This weight hangs under the lifting keel of a small boat and keeps it upright: at least 25 kg, centred at least 80 mm ahead of the fin's mid-chord. The fin's foot is 200 × 24 mm and has M8 threads on its centreline, 35 and 150 mm behind the leading edge. Nothing may reach more than 100 mm below that foot. When the keel is raised, a flat guide of 84 × 236 mm, centred on the fin, comes down on the weight's top as a stop, and the hull lies 10 mm above the foot's level. It lives in sea water beside aluminium, touches the ground first on ramps, and sees 3 g sideways. Its anodes are zinc buttons, 28 mm across and 12 mm high, on M6 screws; the hull carries one too, on its underside, 136 mm behind the fin's mid-chord. 100 a year.

Lead would need 2.3 L where steel needs 3.3 L, but steel can be turned from bar without a foundry, and takes the ground better.

- **Shape:** a 100 mm round body with a blunt nose and a long tail, 560 mm in all. Most of it lies ahead of the fin's middle, which puts its centre about 90 mm forward of mid-chord. Mass is 3.3 × 7.85 = 26 kg.
- **Top:** milled flat 39.9 mm above the axis, as seat for the fin and face for the stop. The bulb ends 90 mm below the foot.
- **Bolts:** two M8 from below, with heads in 15 mm pockets and 45 mm of steel under them.
- **Corrosion:** paint, with two bare seats for anodes. They are sunk 4 mm so that the anodes clear the hull.

The model, in build123d:

```python
"""Ballast bulb. The origin is on its axis, 39.9 mm below the fin's foot at mid-chord; y points up, and z aft."""

from collections import namedtuple
from build123d import *

BOND = 0.1
KEEL_TRAVEL = 510
CHORD = 200
FOIL_PORTS = (35, 105, 150)
KEEL_FLAT_Z = 610  # the flat of the hull's bottom, above the underside of the lowered bulb
GUIDE_T = 10
BULB_R, BULB_NOSE, BULB_BODY, BULB_TAIL = 50, -350, (-230, 10), 210  # along its axis, from the middle of the fin; it lies forward to trim the boat
KEEL_FOOT = KEEL_FLAT_Z - BOND - GUIDE_T - KEEL_TRAVEL
BULB_FLAT = KEEL_FOOT - BULB_R
X, Y, Z = Vector(1, 0, 0), Vector(0, 1, 0), Vector(0, 0, 1)


def at(x=0.0, y=0.0, z=0.0, up=Z, along=None):
    """A place whose z axis is up, and whose x axis is as near along as it can be."""
    up = Vector(up).normalized()
    along = Vector(along) if along is not None else Y if abs(up.X) > 0.9 else X
    return Location(Plane((x, y, z), along - up * along.dot(up), up))


def lifted(places, height):
    return [place * Pos(0, 0, height) for place in places]


def section(*points):
    """Half the section of a round piece, from (r, z)."""
    return Face(Wire.make_polygon([(r, 0, z) for r, z in points]))


Bore = namedtuple("Bore", "place d depth tap thread pitch sink flat ream", defaults=(0, 0, 0, 0, False, False))
COARSE = {3: 0.5, 4: 0.7, 5: 0.8, 6: 1, 8: 1.25, 10: 1.5}


def plain(places, d, depth, **more):
    return [Bore(place, d, depth, **more) for place in places]


def tapped(places, size, thread, pitch=None):
    pitch = pitch or COARSE[size]
    return [Bore(place, round(size - pitch, 1), thread + 3 * pitch, size, thread, pitch) for place in places]


def cutters(bores, above=2.0):
    """What the holes take out of a piece."""
    out = []
    for b in bores:
        r, mouth = b.d / 2, (b.tap or b.d) / 2
        top = [(b.sink / 2, above), (b.sink / 2, 0), (mouth, mouth - b.sink / 2)] if b.sink else [(mouth, above)]
        step = [(mouth, -b.thread), (r, -b.thread)] if b.tap else []
        out.append(b.place * Solid.revolve(section((0, above), *top, *step, (r, -b.depth), (0, -b.depth - (0 if b.flat else 0.3 * b.d))), 360, Axis.Z))
    return out


KEEL_PORTS = FOIL_PORTS[::2]
BULB_GRIP = 45
BULB_BOLTS = [at(0, BULB_FLAT - BULB_GRIP, s - CHORD / 2, -Y) for s in KEEL_PORTS]
ANODE_SEAT = 29  # spot-faced, and left bare
KEEL_ANODES = [at(0, BULB_FLAT - 4, s, Y) for s in (-170, -215)]  # sunk, so that they clear the hull
BULB_HOLES, BULB_POCKETS = plain(BULB_BOLTS, 9, BULB_GRIP + 2), plain(lifted(BULB_BOLTS, KEEL_FOOT - BULB_GRIP), 15, KEEL_FOOT - BULB_GRIP, flat=True)
BULB_SEATS, BULB_ANODE_HOLES = plain(lifted(KEEL_ANODES, 4), ANODE_SEAT, 4, flat=True), tapped(KEEL_ANODES, 6, 8)


def bulb_blank():
    fore, aft = BULB_BODY
    with BuildPart() as blank:
        with BuildSketch(Plane.XZ):
            with BuildLine():
                Bezier((0, BULB_NOSE), (0.6 * BULB_R, BULB_NOSE), (BULB_R, fore - 70), (BULB_R, fore))
                Line((BULB_R, fore), (BULB_R, aft))
                TangentArc((BULB_R, aft), (7, BULB_TAIL), tangent=(0, 1))
                Polyline((7, BULB_TAIL), (0, BULB_TAIL), (0, BULB_NOSE))
            make_face()
        revolve(axis=Axis.Z)
    return blank.part


with BuildPart() as bulb:
    add(bulb_blank())
    split(bisect_by=Plane.XZ.offset(-BULB_FLAT))
    add(cutters(BULB_POCKETS + BULB_HOLES + BULB_SEATS + BULB_ANODE_HOLES), mode=Mode.SUBTRACT)

result = bulb.part
```
